We need 2,000 panels a year to close the back of a bench chiller that stands against a wall. Its cooling air must not escape there. Datum: bench level and middle of the width, seen from the front; x right, z up, depths measured forward from the case's back edge.

The opening is 193 wide, from z 7.5 to 336.5, in painted sheet. M3 screws come in 11 deep: through each side at z 62 and 301, through the top at x 0, and through the floor at x ±40.

A port block on the right wall, z 26 to 54, comes within 10.5 of the back edge. A tank bracket under the top, x −87 to −31, comes within 10.

The panel carries a power supply (M3 threads at x 50 and 78, z 200 and 310) and a partition (M3 threads at x 21, z 90, 200, 310), 1 kg together; allow 40 N. An M4 bonding screw for an outside lead goes in at x 80, z 37. The supply runs on mains, and its earth lead ends on an M5 stud, 10 long, on the panel's inner face at x 68, z 108.

Screws arrive from all four sides, so the panel is a shallow tray: 1.5 mm 5052 aluminium, laser-cut, with a 16 mm flange on each edge. The flanges carry seven M3 clinch nuts and stiffen the sheet that holds the supply.

The tray measures 192.2 × 328.2 mm. That leaves 0.4 mm all round in the opening, room for paint on both parts.

Two flanges would strike their neighbours, so each is notched 7 mm deep, which leaves 9 mm of flange. The port block then has 1.5 mm of clearance and the tank bracket 1 mm. Both notches stay clear of the nuts.

Seven 3.4 mm holes pass the screws for supply and partition. A 5.4 mm hole takes an M4 clinch nut for bonding. The model lacks the earth stud, and without it the panel must not carry the supply: an M5 x 10 aluminium stud has to be welded on at x 68, z 108 before painting, with its thread and seat masked. It needs no hole. There are no vents, since they would open onto the wall and let air past the intended path.

The model, in FreeCAD:

```python
"""Rear panel."""

import math

import FreeCAD as App
import Part
from FreeCAD import Vector

UP, DOWN, FRONT, BACK = Vector(0, 0, 1), Vector(0, 0, -1), Vector(0, -1, 0), Vector(0, 1, 0)
BOTH = (-1, 1)
T, BEND_R = 1.5, 1.5
BEND = T + BEND_R
M3_CLEAR = 3.4
M3_CLINCH = 4.2
M4_CLINCH = 5.4
HALF_W, DEPTH, BOTTOM, TOP = 98, 254, 4, 338
INNER = HALF_W - T
BASE_T = 2
REAR_FLANGE = 16
REAR_NOTCH = 7
REAR_PLAY = 0.4
BASE_Z = BOTTOM + T
FLOOR = BASE_Z + BASE_T
UPPER_ROW, REAR_ROW = 301, 243
BLOCK_W = 28
PORTS_Z = 40
TANK_X = -59
TANK_W = 60
MAIN_HOLES = (28, 110)
PARTITION_X = 30


def flange(edge, out, toward, width, leg):
    """A bend and its straight leg. edge: the middle of the sheet's edge, on the inside of the bend."""
    axis = out.cross(toward)
    centre = edge + toward * BEND_R - axis * (width / 2)
    middle = (out - toward) * math.sqrt(0.5)
    outer = [centre - toward * BEND, centre + middle * BEND, centre + out * BEND]
    inner = [centre + out * BEND_R, centre + middle * BEND_R, centre - toward * BEND_R]
    outer_end, inner_end = outer[2] + toward * leg, inner[0] + toward * leg
    profile = Part.Wire([
        Part.Arc(*outer).toShape(),
        Part.LineSegment(outer[2], outer_end).toShape(),
        Part.LineSegment(outer_end, inner_end).toShape(),
        Part.LineSegment(inner_end, inner[0]).toShape(),
        Part.Arc(*inner).toShape(),
        Part.LineSegment(inner[2], outer[0]).toShape(),
    ])
    return Part.Face(profile).extrude(axis * width)


def hole(point, out, d):
    """A hole through the sheet. point: on its outer face, out: away from that face."""
    return Part.makeCylinder(d / 2, 3 * T, point + out * T, out * -1)


top, low = TOP - T - REAR_PLAY, FLOOR + REAR_PLAY
w, h, z = 2 * (INNER - REAR_PLAY - BEND), top - low - 2 * BEND, (top + low) / 2

panel = Part.makeBox(w, T, h, Vector(-w / 2, -T, z - h / 2))
flanges = []
for s in BOTH:
    flanges.append(flange(Vector(s * w / 2, -T, z), Vector(s, 0, 0), FRONT, h - 2, REAR_FLANGE - BEND))
    flanges.append(flange(Vector(0, -T, z + s * h / 2), Vector(0, 0, s), FRONT, w - 2, REAR_FLANGE - BEND))
panel = panel.multiFuse(flanges).removeSplitter()

notch_y = -REAR_FLANGE - REAR_NOTCH
cuts = [
    # room for the port block
    Part.makeBox(4 * T, 2 * REAR_NOTCH, BLOCK_W + 2, Vector(INNER - 2 * T, notch_y, PORTS_Z - BLOCK_W / 2 - 1)),
    # room for the tank bracket
    Part.makeBox(TANK_W, 2 * REAR_NOTCH, 4 * T, Vector(TANK_X - TANK_W / 2, notch_y, top - 2 * T)),
]

# clinch nuts in the flanges
row_y = REAR_ROW - DEPTH
for s in BOTH:
    cuts.append(hole(Vector(s * 40, row_y, low), DOWN, M3_CLINCH))
    for nut_z in (62, UPPER_ROW):
        cuts.append(hole(Vector(s * (INNER - REAR_PLAY), row_y, nut_z), Vector(s, 0, 0), M3_CLINCH))
cuts.append(hole(Vector(0, row_y, top), UP, M3_CLINCH))

# terminal
cuts.append(hole(Vector(80, 0, 37), BACK, M4_CLINCH))

# main supply
for a in BOTH:
    for b in BOTH:
        cuts.append(hole(Vector(64 + a * MAIN_HOLES[0] / 2, 0, 255 + b * MAIN_HOLES[1] / 2), BACK, M3_CLEAR))

# partition
for screw_z in (90, 200, 310):
    cuts.append(hole(Vector(PARTITION_X - 9, 0, screw_z), BACK, M3_CLEAR))

result = panel.cut(cuts).removeSplitter()
Part.show(result)
```
